A large aluminium C slides through rollers on an X-ray stand. Each side of it has a curved recess that staff must be able to wipe clean. This part lines the recess floor.

- Datum: the C's centre of curvature and its middle plane.
- The recess floor is flat, 60 mm from the middle plane, between ledges at radii of 945 and 992 mm.
- An 8 mm running wire lies in each ledge, 75 mm from the middle plane, and stands 3 mm into the recess. That leaves 41 mm between the wires.
- Stop blocks close the recess at both ends. The free arc between them runs from -76.5° to 63.5°.
- Guards on the carriage sweep along the recess, 63 mm from the middle plane.
- No load but wiping, with disinfectant, every day.
- Must be flame-retardant.
- One on each side, 600 a year.

There are 3 mm between the recess floor and the passing guards. A 1 mm sheet leaves 2 mm of air, so a band that lifts slightly still doesn't catch.

The floor is flat, so the band is a flat arc and needs no forming. I cut it in one piece from flame-retardant ABS sheet with a router. A joint halfway would collect dirt and give the guards an edge to catch. The colour goes through the sheet, so wiping can't wear it off.

Its radii are 945.5 and 991.5 mm, half a millimetre inside each ledge, which lets it drop in without trimming. It is 46 mm wide and the running wires leave only 41 mm, so it must be bonded in before they are fitted. It runs from -76.4° to 63.4°, which is 0.1° or about 1.7 mm short of each stop block, so it stays clear of both. If it ended at 62°, it would stop 1.5° short there, and leave about 25 mm of the floor bare and an edge where dirt collects. It has no holes: bonding leaves the face smooth, and screw heads would stand in the guards' way. The piece is symmetrical through its thickness, so one shape fits both sides.

The model, in CadQuery:

```python
"""Side band. Wipe-clean liner of the recess, between the two stops.
The Y axis runs through the C's centre of curvature; y = 0 is the recess floor, 60 from the middle plane."""

import cadquery as cq

C_LEDGES = (945, 992)
BAND_ENDS = (-76.4, 63.4)

BAND_T = 1

r0, r1 = C_LEDGES[0] + 0.5, C_LEDGES[1] - 0.5
first, last = BAND_ENDS

strip = (
    cq.Workplane("XY")
    .moveTo(r0, 0)
    .rect(r1 - r0, BAND_T, centered=False)
    .revolve(last - first, (0, 0, 0), (0, 1, 0))
    .rotate((0, 0, 0), (0, 1, 0), 180 + first)
)

result = strip
```
